The panoramic scanner of a delivery robot looks out over the top of its body. It needs a seat above the cargo compartment's roof plate, under the outer shell. Datum: the roof plate's top face, below the scanner's axis; x across, y fore and aft, in mm.

- Scanner: 60 g, flat seat at z 102, with an M16 neck 14 long below it and a 24 mm nut.
- Roof plate: M3 threads at x ±80, y ±12.
- Leads up to 8 thick run fore and aft below the scanner, within x ±30 and z 10 to 80. They must stay free.
- An electronics box starts 33 behind the axis.
- A hand may push the scanner sideways with 100 N, 65 above its seat.
- Yearly need: 50.

The leads rule out a post under the scanner, so the seat becomes a bridge: a hat of 3 mm 5052-H32, laser cut and bent four times. Its legs stand 120 mm apart inside, well clear of the leads. Its feet turn outward to the roof's threads, where a driver reaches them from above.

It is 44 mm deep, which leaves 11 mm to the electronics box. A 16.4 mm hole takes the scanner's neck, with open space below for the nut.

The sideways push decides the thickness. Even if the feet held no moment, each leg would carry 50 N over about 100 mm, or 5 N m. On a 44 × 3 mm section that is 76 MPa. The plate beside the hole sees about as much, and the alloy yields near 190 MPa. The inside bend radius is 3 mm, equal to the sheet.

The model, in build123d:

```python
"""Lidar bracket. The brief's datum, on the roof plate below the scanner's axis, lies here at x 0, y STUB_Y, z ROOF_TOP."""

import math
from build123d import *

STUB_Y = -167
ROOF_Z = 860
ROOF_T = 3
ROOF_TOP = ROOF_Z + ROOF_T
MAST_TOP = 965


def grid(xs, ys):
    return [(x, y) for x in xs for y in ys]


def both(*sizes):
    return [s * v for v in sizes for s in (1, -1)]


MAST_HOLES = grid(both(80), (STUB_Y - 12, STUB_Y + 12))
X, Y, Z = Vector(1, 0, 0), Vector(0, 1, 0), Vector(0, 0, 1)
CUT = Mode.SUBTRACT


def rounds(points, d, start, end, along="z"):
    """Cylinders along an axis from start to end; points give the other two coordinates, in x, y, z order."""
    low, k = min(start, end), "xyz".index(along)
    return [Solid.make_cylinder(d / 2, abs(end - start), Plane((*p[:k], low, *p[k:]), z_dir=(X, Y, Z)[k])) for p in points]


def drill(points, d, start, end, along="z"):
    add(rounds(points, d, start, end, along), mode=CUT)


class Fold:
    """Bent sheet: the corners of one face in a plane; the metal lies to the left of the way they run."""

    def __init__(self, plane, t, r, *corners):
        self.plane, self.t, self.r, self.corners = plane, t, r, [Vector(*c) for c in corners]
        self.ways = [(b - a).normalized() for a, b in zip(self.corners, self.corners[1:])]
        self.lefts = [Vector(-w.Y, w.X) for w in self.ways]
        self.turns = [math.copysign(1, a.cross(b).Z) for a, b in zip(self.ways, self.ways[1:])]

    def centres(self):
        return [c + (a + b) * (self.r + self.t if turn > 0 else -self.r) for c, a, b, turn in zip(self.corners[1:], self.lefts, self.lefts[1:], self.turns)]

    def solid(self, start, end):
        sides = []
        for out in (0, self.t):
            p, edges = self.corners[0] + self.lefts[0] * out, []
            for c, a, b, turn in zip(self.centres(), self.lefts, self.lefts[1:], self.turns):
                r = out - self.r - self.t if turn > 0 else self.r + out
                edges += [Edge.make_line(p, c + a * r), Edge.make_three_point_arc(c + a * r, c + (a + b).normalized() * r, p := c + b * r)]
            sides += [*edges, Edge.make_line(p, self.corners[-1] + self.lefts[-1] * out)]
        ends = [Edge.make_line(self.corners[k], self.corners[k] + self.lefts[k] * self.t) for k in (0, -1)]
        return Solid.extrude(self.plane.offset(start) * Face(Wire(sides + ends)), self.plane.z_dir * (end - start))


MAST = Fold(Plane.XZ, ROOF_T, 3, (-90, ROOF_TOP), (-60, ROOF_TOP), (-60, MAST_TOP - ROOF_T), (60, MAST_TOP - ROOF_T), (60, ROOF_TOP), (90, ROOF_TOP))

with BuildPart() as part:
    add(MAST.solid(-STUB_Y - 22, -STUB_Y + 22))
    drill(MAST_HOLES, 3.4, ROOF_Z, ROOF_TOP + 5)
    drill([(0, STUB_Y)], 16.4, MAST_TOP - 5, MAST_TOP)

result = part.part
```
